Everything electrical at the foot of a barber pole hangs under one carrier, 10,000 a year, which also bears the turning drum's 1.5 N and earths the motor. From the shaft's axis it meets four bosses at x ±95, y ±22 for 3.5 mm screws in a round housing 208 mm across, the motor (12 mm nose, M3 screws at x ±29), a terminal block (M3 at x −56, y ±10), a cord clamp (M3 at x −86, y ±9), a cable clip (M3 at x −72, y 21), an M4 earth stud at x −34, y 19, and a driver's cross strip centred at x 58 on a 4 mm pin. The drum's pegs sweep 9 mm above it, and the air may be damp.

Earthing asks for metal, and so many screws ask for threads in the part itself. A 2 mm DC01 steel plate, stamped and zinc plated, gives both.

It is 200 × 56 mm, a band just wide enough for the bosses. Its corners, rounded to 5 mm, reach 102.7 mm from the axis and so clear the 104 mm housing wall.

Loose nuts on top would face the drum and couldn't be reached once the plate is in. So the seven M3 holes are drawn into collars 1.3 mm high, giving 3.3 mm of thread. They stand on the drum's side, where the longest screws still end 6 mm below the pegs.

The centre hole is 12.5 mm for the motor's nose. A 4 mm hole at x 58 pins the cross strip for spot welding. Plating comes after that weld, so the earth point and the threads are protected too.

The model, in CadQuery:

```python
"""Motor plate, drawn upside down: the drum is on the -Z side. x and y run from the shaft's axis, as seen from below."""

import cadquery as cq

PLATE_T = 2
BOSS_X = 95
BOSS_Y = 22
PLATE_L, PLATE_W, PLATE_CORNER, PLATE_HOLE = 200, 56, 5, 4
TAP_D, TAP_H, STUD_D = 3, 1.3, 4
STRIP_X = 58
JIG_HOLE = 4
MOTOR_PITCH = 58
MOTOR_BOSS = 12
BLOCK_X = -56
POLE_PITCH = 10
GRIP_X = -86
GRIP_PITCH = 18
CLIP_X = -72
CLIP_Y = 21
EARTH_X, EARTH_Y = -34, 19
SIDES = (-1, 1)
BOSSES = [(a * BOSS_X, b * BOSS_Y) for a in SIDES for b in SIDES]
MOTOR_TAPS = [(s * MOTOR_PITCH / 2, 0) for s in SIDES]
BLOCK_TAPS = [(BLOCK_X, s * POLE_PITCH) for s in SIDES]
GRIP_TAPS = [(GRIP_X, s * GRIP_PITCH / 2) for s in SIDES]
LOWER_CLIP = (CLIP_X, CLIP_Y)
MOTOR_PLATE_TAPS = [*MOTOR_TAPS, *BLOCK_TAPS, *GRIP_TAPS, LOWER_CLIP]
END_HOLES = [(x, y, PLATE_HOLE) for x, y in BOSSES]
MOTOR_PLATE_HOLES = [(0, 0, MOTOR_BOSS + 0.5), (EARTH_X, EARTH_Y, STUD_D), (STRIP_X, 0, JIG_HOLE), *END_HOLES]
length = PLATE_L
width = PLATE_W
holes = MOTOR_PLATE_HOLES
taps = MOTOR_PLATE_TAPS

plate = cq.Workplane("XY").rect(length, width).extrude(PLATE_T).edges("|Z").fillet(PLATE_CORNER)
for x, y, d in holes:
    plate = plate.cut(cq.Workplane("XY").center(x, y).circle(d / 2).extrude(PLATE_T))

collars = cq.Workplane("XY").pushPoints(taps).circle((TAP_D + PLATE_T) / 2).extrude(-TAP_H)
bores = (
    cq.Workplane("XY")
    .workplane(offset=-TAP_H)
    .pushPoints(taps)
    .circle(TAP_D / 2)
    .extrude(TAP_H + PLATE_T)
)
plate = plate.union(collars).cut(bores)

result = plate
```
